Two paddle elevators lift grain and tailings, and each needs a partition between its rising and falling runs, or grain drops back. I'd like one plate, used end to end in both.

Datum is the lower shaft's axis, y to the rear, z up. The rising chain's inner edge is at y 31.8, the falling one's at y -31.8. The rising paddles begin at y 46.8. Chain on its sprocket reaches 48 mm from either shaft. Round the lower shaft the fixed wall has a 158 mm hole, where the auger comes in. The upper shafts are at z 1246 and z 865 at their lowest setting. Inside, the trunk is 115 mm wide, from its fixed wall to a cover that comes off sideways.

Only loose grain rubs on it. The plate will be welded to the fixed wall. Both elevators together must use no more than five, so 500 a year.

Between the sprockets there are 1,150 mm free in the tall elevator and 769 mm in the short one. Three plates in the first and two in the second allow 383 and 384 mm each, so one length suits both. I take 363 mm and begin 85 mm above the lower shaft, 6 mm clear of the auger's hole. The second plate then ends at z 811, 6 mm short of the chain on the short elevator's head sprocket.

The plate stands at y 27 to 29. That leaves 2.8 mm to the rising chain, which keeps the plate from going much nearer. The paddles begin 17.8 mm from the plate, so on both sides of the chain some grain can still slip down past them.

It is 113 mm wide: hard against the fixed wall for its weld, and 2 mm short of the cover, which can be taken off without touching it.

Grain hardly loads it, so 2 mm S235 sheet is stiff enough. It is a plain laser-cut rectangle, with no holes or folds.

The part in FreeCAD (millimetres):

```python
"""Elevator divider. End to end, these close the rising leg on the chain's inner side.

y and z start at the lower shaft's axis. x starts at the machine's datum: the fixed wall's face is at x -153, the cover's at x -268.
"""

import FreeCAD as App
import Part
from FreeCAD import Vector

ELEVATOR_X0 = -270
ELEVATOR_X1 = -150
DIVIDER_PITCH = 363

divider = Part.makeBox((ELEVATOR_X1 - 3) - (ELEVATOR_X0 + 4), 2, DIVIDER_PITCH, Vector(ELEVATOR_X0 + 4, 29 - 2, 85))

result = divider
Part.show(result)
```
